A fitter sets the speed of an air cylinder by hand with this part. It surrounds the air port and covers a small exhaust hole more or less.

All distances run inward from the outer end of the port's stem:

- Stem thread M8 × 0.5, from 0 to 2.3 mm; an undercut 7.3 mm across, up to 3.05 mm; then a plain land 8.25 mm across, with an O-ring that seals in an 8.3 mm bore.
- Exhaust hole 1 mm across at 6.2 mm, in a cone of 12 degrees to the axis that widens to 8.9 mm.
- Spigot 13.5 mm across, from 6.95 mm, with an O-ring for a 13.6 mm bore. Its shoulder is at 10.65 mm.
- The air fitting's gasket face stands 0.5 mm outside the stem's end.
- From open to shut: 1 mm.
- A second one sits beside it, 22.2 mm between axes.
- Air up to 8 bar. 600 a year.

The hole opens in a cone, so a matching hollow cone inside a knob closes it. At 0.5 mm pitch, two turns give the full 1 mm, which is fine enough to set by hand.

Fitting and shoulder are 11.15 mm apart. Less the travel, 10.15 mm remains, and the knob is 9.52 mm long. At 15.9 mm across it leaves 6.3 mm to its neighbour, and a diamond knurl gives grip.

Inside are a 13.6 mm bore for the spigot's seal, the cone, an 8.3 mm bore for the stem's seal and 2.4 mm of thread. The cone also leads the stem's seal in. Air pushes outward on the ring between the two seals with 0.8 × 91 = 73 N, which some three turns of thread hold easily.

So aluminium will do. It is knurled, bored and tapped from 6061 bar in one go, the knurl first, while the bar is solid, then faced and anodised black.

The part in build123d (millimetres):

```python
"""Flow adjuster. Screwed in, its hollow cone closes on the exhaust hole; the same cone leads the stem seal in.

z = 0 is the knob's inner end, and z points outward. VALVE_CONE_Z, STEM_END, KNOB_Z and the z of valve_cone() count outward from a point 50.35 inside the stem's end.
"""

from math import pi, radians, tan
from build123d import *

LEAD = 0.3  # lead-in and edge chamfer
SEAL_LEAD = 30  # slope that leads a seal into its bore
VALVE_BORE = 13.6
VALVE_CONE_Z, VALVE_CONE_L, VALVE_ANGLE, VALVE_TRAVEL = 43.5, 1.3, 12, 1  # the adjuster's hollow cone, as shut; 1.2 turns open give the unloaded cylinder a stroke of 0.2 s, a quarter turn 1 s
STEM_D = 8
STEM_BORE = 8.3
STEM_END = 50.35
GASKET_T = 0.5
KNOB_D, KNOB_L, KNOB_EDGE, KNOB_THREAD = 15.9, 9.52, 0.6, 2.4
KNURL_TEETH, KNURL_ROWS, KNURL_DEPTH = 32, 5, 0.25  # diamond knurl
KNOB_Z = STEM_END + GASKET_T - KNOB_L  # wide open, against the fitting


def ramp(small, large, angle):
    """The length of a cone between two diameters."""
    return (large - small) / 2 / tan(radians(angle))


def half_section(*corners):
    """The sketch to revolve about z, from (diameter, z) corners."""
    with BuildSketch(Plane.XZ) as section:
        with BuildLine():
            Polyline([(d / 2, z) for d, z in corners], close=True)
        make_face()
    return section.sketch


def groove(d, root, z, width):
    """The corners of a groove that starts at z; here, the knurl's band."""
    return [(d, z), (root, z), (root, z + width), (d, z + width)]


def valve_cone(z):
    """The diameter of the throttle's cone at z."""
    return STEM_BORE + 2 * (VALVE_CONE_Z + VALVE_CONE_L - z) * tan(radians(VALVE_ANGLE))


KNOB_FACE = VALVE_CONE_Z + VALVE_TRAVEL - KNOB_Z
KNOB_BORES = [(VALVE_BORE + 2 * LEAD, 0), (VALVE_BORE, ramp(0, 2 * LEAD, SEAL_LEAD)), (VALVE_BORE, KNOB_FACE), (valve_cone(VALVE_CONE_Z), KNOB_FACE),
              (STEM_BORE, KNOB_FACE + VALVE_CONE_L), (STEM_BORE, KNOB_L - KNOB_THREAD)]
KNURL_ROOT_D, KNURL_L = KNOB_D - 2 * KNURL_DEPTH, KNOB_L - 2 * KNOB_EDGE
KNURL_STEP = KNURL_L / (KNURL_ROWS + 1)


def knurl_tooth():
    wide, long, foot = pi * KNURL_ROOT_D / KNURL_TEETH / 2 - 0.02, KNURL_STEP - 0.04, 0.05
    with BuildPart() as tooth:
        with BuildSketch(Plane.YZ.offset(KNURL_ROOT_D / 2 - foot)):
            Polygon((wide, 0), (0, long), (-wide, 0), (0, -long), align=None)
        extrude(amount=KNURL_DEPTH + foot, taper=60)
    return tooth.part


tooth = knurl_tooth()
with BuildPart() as knob:
    revolve(half_section(*KNOB_BORES, (STEM_D, KNOB_L - KNOB_THREAD), (STEM_D, KNOB_L), (KNOB_D - 2 * KNOB_EDGE, KNOB_L),
                         *groove(KNOB_D, KNURL_ROOT_D, KNOB_L - KNOB_EDGE, -KNURL_L), (KNOB_D, LEAD), (KNOB_D - 2 * LEAD, 0)), Axis.Z)
    with Locations(*[Location((0, 0, KNOB_EDGE + (row + 1) * KNURL_STEP), (0, 0, row * 180 / KNURL_TEETH)) for row in range(KNURL_ROWS)]), PolarLocations(0, KNURL_TEETH):
        add(tooth)

result = knob.part
```
